The upright body of a toy drone houses its battery and power board. Datum: centre of its lower end, z up, front toward -y.

- Plates close both ends, at z 0 and z 80. Their posts pass inside at x ±14.8, y -5.8, up to 6.5 mm thick.
- Cell: 8.5 x 25 mm, 55.5 high with its board, changed through the back. Its plug lies on top. A separate door presses it with 6 mm foam, squeezed to 4.4 mm. The door hooks behind the lower edge of its opening and is screwed to the upper plate.
- Power board: 24 mm wide, front face y -13. Three 3 mm lamps reach y -20 at z 25.3, 35.5 and 45.7. A push switch ends at y -18, z 66, and moves 0.25 mm.
- A 5.4 mm lamp ring is centred on the lower edge of each side.
- Folded arms rest on the corners, 23.5 mm from the axis, at z 15 to 24.
- The door must not push in on the cell.
- 40,000 a year.

I mould the column as one ABS tube with a 1.1 mm wall, 39.6 mm square with 10.5 mm corners, which puts the corners where the arms rest. Half a degree of draft frees the long core. Two slides form the front and the back.

The power key is cut out of the front wall itself. A 0.8 mm keyhole slot leaves a round tongue on a narrow neck, and a finger bends it on to the switch. This saves a separate button. The power sign is sunk 0.35 mm into the tongue, for the finger to feel.

Behind the door opening is a smooth bay, 25.8 mm wide and 12.9 mm deep, so that nothing sharp meets the pouch. The foam presses the pouch on the edges of the three windows, and the pouch slides in over the front edge of the bay's floor. Left square, these edges could cut its foil, so all are rounded by 0.5 mm on the cell's side. Windows in its back let air in, and a shelf above carries the plug. The opening's sides are bevelled by 20°, so the door wedges and can't be pressed in.

Lamp holes are countersunk, and half-round notches at the foot fit the lamp rings.

The model, in CadQuery:

```python
"""Column. Its lower end, z 0 in the brief, lies at z 62 here."""

import math
import cadquery as cq

WALL = 1.1
RIB = 1.0
DRAFT, RIB_DRAFT = 1.0, 0.6
GAP = 0.1  # between mouldings that sit in each other
COLUMN_TOP = 142
COLUMN_FOOT = 62
COLUMN_W, COLUMN_CORNER, COLUMN_DRAFT = 39.6, 10.5, 0.5
KEY_Z, KEY_R, KEY_SLOT, KEY_NECK, KEY_ROOT = 126, 4.5, 0.8, 4.4, 118.5
SIGN_R, SIGN_LINE, SIGN_DEPTH = 2.5, 0.7, 0.35
GAUGE_Z, GAUGE_PITCH, GAUGE_HOLE, GAUGE_SINK = 97.5, 10.2, 3.4, 4
BEZEL_D = 5.4
CELL_T, CELL_W, CELL_L, CELL_BOARD, CELL_Z = 8.5, 25, 52, 3.5, 68  # 852552 pouch cell
FOAM_T = 6
FOAM_SQUEEZED = 4.4
BAY_WALL, BAY_PLAY, BAY_CORNER, BAY_H = 1, 0.4, 1, 63  # smooth bay round the cell, with a shelf for its plug
BAY_DEPTH, SHELF_H = FOAM_SQUEEZED + CELL_T, CELL_L + CELL_BOARD + BAY_PLAY + BAY_WALL + 2 * GAP
BAY_WINDOWS, BAY_WINDOW, BAY_WINDOW_PITCH, BAY_WINDOW_CORNER, SHELF_NOTCH_X = 3, (17, 13), 16.5, 3, 5.5
CELL_EDGE = 0.5  # rounds the edges that the pouch is pressed on or slides over
DOOR_W = 29
DOOR_Z = (66.5, 138)
DOOR_CORNER = 2
DOOR_BEVEL = 20
DOOR_DEPTH = 5  # of the door's opening, which ends at the front edge of the bay's floor
BT3 = dict(width=7.4)


def both(half):
    return (-half, half)


def slope(height, angle):
    return height * math.tan(math.radians(angle))


def drafted(outline, z0, z1, draft=RIB_DRAFT):
    """Extrudes a sketch from z0 up to z1, narrowing by the draft."""
    return cq.Workplane("XY").placeSketch(outline).extrude(z1 - z0, taper=draft).translate((0, 0, z0))


def rib(x, y, z0, z1, corner=0):
    """A drafted rib, pad or pocket between the limits x and y, with its root on z0."""
    outline = cq.Sketch().rect(abs(x[1] - x[0]), abs(y[1] - y[0]))
    if corner:
        outline = outline.vertices().fillet(corner)
    return drafted(outline, z0, z1).translate((sum(x) / 2, sum(y) / 2, 0))


def rounded(width, corner, inset=0.0, depth=None):
    return (
        cq.Sketch()
        .rect(width - 2 * inset, (depth or width) - 2 * inset)
        .vertices()
        .fillet(corner - inset)
        .reset()
    )


def column_face(z):
    """How far the column's flat faces lie from its axis."""
    return COLUMN_W / 2 - slope(z - COLUMN_FOOT, COLUMN_DRAFT)


def column_body(inset=0.0):
    return drafted(rounded(COLUMN_W, COLUMN_CORNER, inset), COLUMN_FOOT, COLUMN_TOP, COLUMN_DRAFT)


def bezel_notch(plane):
    return (
        cq.Workplane(plane, origin=(0, 0, COLUMN_FOOT))
        .circle(BEZEL_D / 2 + GAP / 2)
        .extrude(COLUMN_W, both=True)
    )


GAUGE_HEIGHTS = [GAUGE_Z + k * GAUGE_PITCH for k in (1, 0, -1)]


def door_opening():
    """Its sides are bevelled, so that the door can't be pushed in."""
    height = DOOR_Z[1] - DOOR_Z[0]
    outer = rounded(DOOR_W, DOOR_CORNER, depth=height)
    inner = rounded(DOOR_W - 2 * slope(DOOR_DEPTH, DOOR_BEVEL), DOOR_CORNER, depth=height)
    return (
        cq.Workplane("XZ", origin=(0, COLUMN_W / 2 + GAP, sum(DOOR_Z) / 2))
        .placeSketch(outer, inner.moved(cq.Location((0, 0, DOOR_DEPTH))))
        .loft(ruled=True)
    )


def on_door(z):
    """A place on the door's inner face, with z pointing in."""
    return cq.Location((0, column_face(z) - WALL, z), (90 + COLUMN_DRAFT, 0, 0))


BAY_AT = on_door(CELL_Z)


def bay_outline(low, high, grow=0.0):
    """Between two heights over the bay's floor; its sides lean out, for the draft of the column's core."""
    half = lambda y: CELL_W / 2 + BAY_PLAY + grow + slope(y, COLUMN_DRAFT)
    points = [(-half(low), low), (half(low), low), (half(high), high), (-half(high), high)]
    outline = cq.Wire.makePolygon([cq.Vector(*point) for point in points], close=True)
    return cq.Sketch().face(outline).vertices().fillet(BAY_CORNER + grow).reset()


def bay_body():
    body = drafted(bay_outline(-BAY_WALL - 2 * GAP, BAY_H, BAY_WALL), -WALL, BAY_DEPTH + BAY_WALL, DRAFT)
    return cq.Workplane(obj=body.val().moved(BAY_AT)).intersect(column_body(WALL / 2))


def floor_edge(floor):
    """The bay's outline, rolled down over its floor's front edge, rounds that edge right into the corners."""
    lift, height = GAP / 5, 3 * BAY_CORNER  # the lift lets faces cross that would only touch
    depth = column_face(CELL_Z) - WALL - COLUMN_W / 2 - GAP + DOOR_DEPTH + CELL_EDGE - lift
    inset = slope(depth + WALL, DRAFT) + lift
    axis_y = inset - CELL_EDGE - height / 2
    return (
        cq.Workplane("XY", origin=(0, floor + height / 2, depth))
        .placeSketch(rounded(CELL_W + 2 * BAY_PLAY, BAY_CORNER, inset, height))
        .revolve(90, (0, axis_y, 0), (-1, axis_y, 0))
    )


def bay_room():
    """The cell's room with its air windows, and above the shelf that of its plug, with a notch for each lead."""
    floor, side = -slope(BAY_DEPTH + WALL, DRAFT), CELL_W / 2 - BAY_CORNER / 2
    window = rib(
        *[both(size / 2) for size in BAY_WINDOW],
        BAY_DEPTH - GAP,
        BAY_DEPTH + BAY_WALL + GAP,
        corner=BAY_WINDOW_CORNER,
    )
    windows = (
        cq.Workplane("XY", origin=(0, CELL_L / 2, 0))
        .rarray(1, BAY_WINDOW_PITCH, 1, BAY_WINDOWS)
        .eachpoint(lambda place: window.val().moved(place), True)
    )
    room = drafted(bay_outline(floor, SHELF_H + floor - BAY_WALL), -WALL, BAY_DEPTH, DRAFT).union(windows)
    rims = [edge for face in room.faces().vals() for rim in face.innerWires() for edge in rim.Edges()]
    room = room.newObject(rims).fillet(CELL_EDGE)  # the windows' rims, on the cell's side
    room = (
        room.union(floor_edge(floor))
        .union(
            drafted(
                bay_outline(SHELF_H + floor, BAY_H + 2 * BAY_CORNER),
                -WALL,
                BAY_DEPTH - (CELL_T - BT3["width"]) / 2,
                DRAFT,
            )
        )
        .union(rib(both(side), (CELL_L, BAY_H), -WALL, FOAM_T))
        .union(rib((SHELF_NOTCH_X, side), (CELL_L, BAY_H), -WALL, BAY_DEPTH - RIB))
        .union(
            rib(
                (-side - BAY_CORNER, -SHELF_NOTCH_X),
                (SHELF_H, BAY_H + BAY_CORNER),
                BAY_DEPTH - RIB,
                BAY_DEPTH + BAY_WALL + GAP,
            )
        )
    )
    return cq.Workplane(obj=room.val().moved(BAY_AT))


KEY_FRONT = (0, SIGN_DEPTH - column_face(KEY_Z), KEY_Z)


def key_slot():
    """The keyhole slot frees the power key."""
    neck = KEY_Z - KEY_ROOT
    outline = (
        cq.Sketch()
        .circle(KEY_R + KEY_SLOT / 2)
        .push([(0, -neck / 2)])
        .rect(KEY_NECK + KEY_SLOT, neck)
        .reset()
        .circle(KEY_R - KEY_SLOT / 2, mode="s")
        .push([(0, -neck / 2)])
        .rect(KEY_NECK - KEY_SLOT, neck, mode="s")
        .reset()
        .push([(x, -neck) for x in both(KEY_NECK / 2)])
        .circle(KEY_SLOT / 2)
        .reset()
        .clean()
    )
    return (
        cq.Workplane("XZ", origin=KEY_FRONT)
        .workplane(offset=-2 * WALL)
        .placeSketch(outline)
        .extrude(4 * WALL)
    )


def key_sign():
    """The sign that the finger feels on the key."""
    inner, outer = SIGN_R - SIGN_LINE / 2, SIGN_R + SIGN_LINE / 2
    at = lambda r, angle: (r * math.cos(math.radians(angle)), r * math.sin(math.radians(angle)))
    return (
        cq.Workplane("XZ", origin=KEY_FRONT)
        .moveTo(*at(outer, 185))
        .threePointArc(at(outer, 270), at(outer, 355))
        .tangentArcPoint(at(inner, 355), relative=False)
        .threePointArc(at(inner, 270), at(inner, 185))
        .tangentArcPoint(at(outer, 185), relative=False)
        .close()
        .moveTo(0, SIGN_R / 4)
        .slot2D(SIGN_R + SIGN_LINE / 2, SIGN_LINE, 90)
        .extrude(WALL)
    )


def make_column():
    column = (
        column_body()
        .cut(column_body(WALL))
        .cut(bezel_notch("XZ"))
        .cut(bezel_notch("YZ"))
        .union(bay_body())
        .cut(bay_room())
        .cut(door_opening())
        .cut(key_slot())
        .cut(key_sign())
    )
    for z in GAUGE_HEIGHTS:
        column = column.copyWorkplane(
            cq.Workplane("XZ", origin=(0, -column_face(z) - GAP, z))
        ).cskHole(GAUGE_HOLE, GAUGE_SINK, 90, depth=2 * WALL)
    return column


result = make_column()
```
